A safety scanner looks out through a 26 mm high slot round a robot, just above the skirt's glossy white top, and must see no glare from it. This part covers the front half of that top. From the robot's middle, the top is 472 mm wide and reaches 344 mm forward, with a nose arc of R355 and corners of R85; its outer 4 mm are rounded off. The skirt's opening for the chassis is 400 mm wide and reaches 190 mm forward; the chassis stands inside it with 5 mm to spare. The scanner's 66 mm head stands 163 mm to the right, as seen when facing the nose, and 249 forward, and is already fitted when this part goes on from the front. M4 screws come at ±110, 295 forward and ±215, 205 forward. Notches in the skirt above the drive wheels must be closed; the tyres rise to 1.4 mm below this part. A rear half meets it at the middle. Thirty a year.

Glare is the whole task, so the part is matt black ABS sheet. At 1 mm it takes hardly any of the slot's 26 mm, and it is bonded and screwed to the skirt, which gives it its stiffness. A CNC router cuts it with a standard cutter, so it needs no tool of its own. It must not be laser cut: ABS then melts at the edge and gives off hydrogen cyanide.

The outline stays 5 mm inside the edge of the skirt's top, 462 mm wide and 339 mm forward, so it never overhangs the rounded rim.

The chassis opening is cut to 400 mm wide and 190 forward. From it a notch 74 mm wide runs forward to the scanner, leaving 4 mm round the head. Because the notch is open towards the middle, the sheet slides on from the front past the fitted scanner.

Beside the chassis the sheet runs on as two strips 31 mm wide, which close the wheel notches but for 1 mm at their outer edge. It stops 0.5 mm short of the middle, for a 1 mm seam. The four screw holes are 4.5 mm.

The part in CadQuery (millimetres):

```python
"""Front slot floor. The origin is the robot's middle, at the height of the skirt's top; forward is -y, and +x is to the right as seen when facing the nose."""

import math
import cadquery as cq

SIDES = (1, -1)
NOSE = -1
CLEAR = {3: 3.4, 4: 4.5, 5: 5.5, 6: 6.6, 8: 9}


def pairs(*points):
    return [(s * x, y) for x, y in points for s in SIDES]


HALF_W = 261
HALF_L = 369
END_R = 380
CORNER_R = 110
SEAM = 1
SKIRT_TOP_X = 236
SKIRT_OPENING, SCANNER_NOTCH, SLOT_FLOOR_T = (200, 190), 74, 1
SKIRT_SPACERS = pairs((110, 295), (215, 205))
SCANNER_AT = (-163, 249)


def corner(end):
    """Centre of the corner, and half the angle of the arc between the two corners."""
    x, reach = HALF_W - CORNER_R, END_R - CORNER_R
    return x, end * (HALF_L - END_R + math.sqrt(reach**2 - x**2)), math.asin(x / reach)


def plan(inset, end):
    """The robot's outline from above, from the seam to one end, so far inside the envelope."""
    edge, seam = HALF_W - inset, end * SEAM / 2
    _, y, half = corner(end)
    u = (END_R - inset) * math.sin(half)
    v = end * ((END_R - inset) * math.cos(half) + HALF_L - END_R)
    return (
        cq.Workplane("XY")
        .moveTo(-edge, seam)
        .lineTo(-edge, y)
        .tangentArcPoint((-u, v), relative=False)
        .threePointArc((0, end * (HALF_L - inset)), (u, v))
        .tangentArcPoint((edge, y), relative=False)
        .lineTo(edge, seam)
        .close()
    )


def skirt_opening(end):
    """What is cut out of the skirt's top: the room of the chassis, and a notch for the scanner's head."""
    notch = (
        cq.Workplane("XY")
        .center(end * SCANNER_AT[0], end * SCANNER_AT[1] / 2)
        .slot2D(SCANNER_AT[1] + SCANNER_NOTCH, SCANNER_NOTCH, 90)
        .extrude(SLOT_FLOOR_T)
    )
    return (
        cq.Workplane("XY")
        .rect(2 * SKIRT_OPENING[0], 2 * SKIRT_OPENING[1])
        .extrude(SLOT_FLOOR_T)
        .edges("|Z")
        .fillet(16)
        .union(notch)
    )


end = NOSE

result = (
    plan(HALF_W - SKIRT_TOP_X + 5, end)
    .extrude(SLOT_FLOOR_T)
    .cut(skirt_opening(end))
    .faces(">Z")
    .workplane(origin=(0, 0, 0))
    .pushPoints([(x, end * y) for x, y in SKIRT_SPACERS])
    .hole(CLEAR[4])
)
```
